A winder counts turns with a slotted disc on its spindle and two optical forks. This part holds the forks. Heights are from the cabinet floor, other distances from the upright plane through the spindle axis.

- Disc: 64 mm across, 1 mm thick, axis 63 mm high. Five slots, so one period is 72°; its blades lie between radius 25 and 32.
- The forks must read the disc from below, about a quarter period apart, so that direction shows too.
- Each fork is 25.4 mm wide and 7 mm thick, with two M3 holes 19 mm apart. Its 5 mm slot opens upward, from 9 to 18 mm above the holes.
- The floor has two M4 threads, 14 mm apart along the axis and 25 mm in front of the plane. Seen from the front, the disc stands midway between them.
- Screwdrivers reach it only from the front and above.
- No load but the forks; 500 a year.

A quarter period is 18°. At the blades' middle radius of 28.5 mm that is about 9 mm. Two 7 mm forks set back to back on a 2 mm sheet have their centres 7 + 2 = 9 mm apart, so the sheet itself sets the phase and nothing needs adjusting.

The bracket is therefore one angle of 2 mm DC01, laser-cut, folded once and zinced. The upright stands centrally under the spindle, and the same two screws hold both forks. Their holes are 19 mm high. The disc's edge, at 31 mm, then dips 6 mm into the slots and stays 3 mm off their bottom. The upright ends at 25 mm, 6 mm below the disc.

The foot runs 32 mm forward, which brings its two 4.5 mm holes out in front of the forks, where a screwdriver reaches them from above.

The part in build123d (millimetres):

```python
"""Counter bracket."""

from math import cos, radians, sin
from build123d import *

def polar(r, angle, about=(0, 0)):
    return about[0] + r * cos(radians(angle)), about[1] + r * sin(radians(angle))


def circle_of(d, count, start=45, about=(0, 0)):
    return [polar(d / 2, start + k * 360 / count, about) for k in range(count)]


CLEAR = {3: 3.4, 4: 4.5, 5: 5.5, 6: 6.6, 8: 9}
CAB_T = 2
FOOT_H = 25
FLOOR_Z = FOOT_H + CAB_T
SPINDLE = (95, 90)
FORK_PITCH = 19
COUNTER_Z = SPINDLE[1] - 44
COUNTER_W, COUNTER_FOOT, COUNTER_FEET = 26, 32, [(u, -25) for u in (-7, 7)]


def seat(origin, normal, x_dir=None):
    return Plane(origin=origin, z_dir=normal, x_dir=x_dir or ((0, 1, 0) if normal[0] else (1, 0, 0))).location


def forward(y, at):
    return seat((at[0], y, at[1]), (0, -1, 0))


def folded(plane, line, t):
    """Section of bent sheet: one face runs along the line, the metal lies to its left, inside radius t."""
    near = [Vector(*p) for p in line]
    ways = [(b - a).normalized() for a, b in zip(near, near[1:])]
    left = [Vector(-w.Y, w.X) for w in ways]
    far = [p + (a + b) * (t / (1 + a.dot(b))) for p, a, b in zip(near, [left[0], *left], [*left, left[-1]])]
    with BuildSketch(plane) as section:
        Polygon(*near, *far[::-1], align=None)
        for p, q, a, b in zip(near[1:], far[1:], ways, ways[1:]):
            for corner, r in zip((p, q), (2 * t, t) if a.cross(b).Z > 0 else (t, 2 * t)):
                fillet(section.vertices().sort_by_distance(corner)[0], r)
    return section.sketch


def drill(places, d, depth):
    """Holes that go in against the z of each place."""
    with Locations(*places):
        Cylinder(d / 2, depth, align=(Align.CENTER, Align.CENTER, Align.MAX), mode=Mode.SUBTRACT)


def pierce(spots, d):
    with Locations(*spots):
        Hole(d / 2)


high = COUNTER_Z - FLOOR_Z
with BuildPart() as bracket:
    extrude(folded(Plane.YZ, [(-COUNTER_FOOT, 0), (CAB_T / 2, 0), (CAB_T / 2, high + 6)], CAB_T), COUNTER_W / 2, both=True)
    pierce(COUNTER_FEET, CLEAR[4])
    drill([forward(-CAB_T / 2, p) for p in circle_of(FORK_PITCH, 2, 0, (0, high))], CLEAR[3], CAB_T)

result = bracket.part
```
